Small gear for a small motor. The motor drives a toy quadcopter's rotor at 6:1 and turns at up to 29,400 rpm, with 1.6 mN m at its current limit.

Its plain steel shaft is 1 mm across and stands 4.8 mm out of the motor's face. The mating gear is acetal: 54 teeth, module 0.3, 20 degrees, profile shift -0.45, tip diameter 16.53 mm, teeth thinned by 0.08 mm. Centres are 9.45 mm and total backlash should be 0.1 mm. Its teeth lie 2.2 to 4.2 mm from the motor's face, end play included.

In assembly your part, already on the motor, drops through a 4.2 mm hole. The big gear then slides into mesh blind, from the shaft's free end. It runs dry. Make 400,000 a year.

Six to one against 54 teeth means nine, so few that plain teeth would be undercut at the root. A profile shift of +0.45 removes nearly all of that and matches the gear's -0.45, which keeps the centres at 9.45 mm. The tip is 3.5 mm, so it passes the 4.2 mm hole.

I mould it in nylon, which runs quietly and dry on acetal. The tooth load is 1.6 / 1.35 = 1.2 N, light for nylon. It is 3 mm wide and sits flush with the shaft's end, so it spans the gear in every position. The last 0.6 mm of each tooth is pointed and turns the wheels into mesh.

The bore is 0.91 mm over three lands. These crush onto the 1 mm shaft and flow into the flutes between them, which spares a hub wall of only half a millimetre.

The part in CadQuery (millimetres):

```python
"""Pinion. Its bore is knurled: the lands crush on the motor's plain shaft and flow into the flutes, which spares the hub.
z = 0 is flush with the shaft's free end, 4.8 mm from the motor's face, and +z points to the motor."""

import math
import cadquery as cq

LEAD_IN = 0.3
BITE = 0.09  # of a knurl or crush rib in plastic, on the diameter
MODULE = 0.3
PINION_TEETH = 9
SHIFT = 0.45
PRESSURE_ANGLE = 20
PINION_TIP_D, PINION_WIDTH, PINION_THINNING, DEDENDUM = 3.5, 3, 0.02, 1.35
PINION_FLUTES, PINION_FLUTE_D, PINION_FLUTE_DEPTH = 3, 0.6, 0.14
PINION_ROOF = 0.6
ROOF_THINNING = 0.25
ROOF_DROP = 0.28
MOTOR_SHAFT_D = 1


def toothed(teeth, shift, tip_r, thinning):
    """An involute wheel with a tooth on +x; thinning is its share of the backlash."""
    alpha, pitch_r = math.radians(PRESSURE_ANGLE), MODULE * teeth / 2
    base_r, root_r = pitch_r * math.cos(alpha), pitch_r - MODULE * (DEDENDUM - shift)
    thick = MODULE * (math.pi / 2 + 2 * shift * math.tan(alpha)) - thinning
    involute = lambda a: math.tan(a) - a
    half = lambda r: thick / (2 * pitch_r) + involute(alpha) - involute(math.acos(min(base_r / r, 1)))
    spot = lambda r, a: (r * math.cos(a), r * math.sin(a))
    start = max(base_r, root_r)
    radii = [start + (tip_r - start) * k / 4 for k in range(5)]
    step = 2 * math.pi / teeth
    outline = cq.Workplane("XY").moveTo(*spot(root_r, -half(start)))
    for k in range(teeth):
        mid = k * step
        if start > root_r:
            outline = outline.lineTo(*spot(start, mid - half(start)))
        outline = (
            outline.spline([spot(r, mid - half(r)) for r in radii[1:]], includeCurrent=True)
            .threePointArc(spot(tip_r, mid), spot(tip_r, mid + half(tip_r)))
            .spline([spot(r, mid + half(r)) for r in radii[-2::-1]], includeCurrent=True)
        )
        if start > root_r:
            outline = outline.lineTo(*spot(root_r, mid + half(start)))
        outline = outline.threePointArc(spot(root_r, mid + step / 2), spot(root_r, mid + step - half(start)))
    return outline.close().val()


def roofed(teeth, shift, tip_r, thinning, back, eaves, ridge):
    """Teeth of full form from z = back to eaves, which taper from there to ridge, so that their slopes turn the wheels into mesh."""
    full, pointed = (toothed(teeth, shift, tip_r - k * ROOF_DROP, thinning + k * ROOF_THINNING) for k in (0, 1))
    sections = [(full, back), (full, eaves), (pointed, ridge)]
    return cq.Solid.makeLoft([wire.moved(cq.Location(cq.Vector(0, 0, z))) for wire, z in sections], True)


bore = (
    cq.Sketch()
    .circle((MOTOR_SHAFT_D - BITE) / 2)
    .parray((MOTOR_SHAFT_D - BITE - PINION_FLUTE_D) / 2 + PINION_FLUTE_DEPTH, 0, 360, PINION_FLUTES)
    .circle(PINION_FLUTE_D / 2)
    .reset()
    .clean()
)
lead_in = cq.Solid.makeCone(
    MOTOR_SHAFT_D / 2 - 0.1, MOTOR_SHAFT_D / 2 + 0.1, LEAD_IN, pnt=cq.Vector(0, 0, PINION_WIDTH - LEAD_IN)
)

pinion = (
    cq.Workplane(obj=roofed(PINION_TEETH, SHIFT, PINION_TIP_D / 2, PINION_THINNING, PINION_WIDTH, PINION_ROOF, 0))
    .cut(cq.Workplane("XY").placeSketch(bore).extrude(PINION_WIDTH))
    .cut(cq.Workplane(obj=lead_in))
)

result = pinion
```
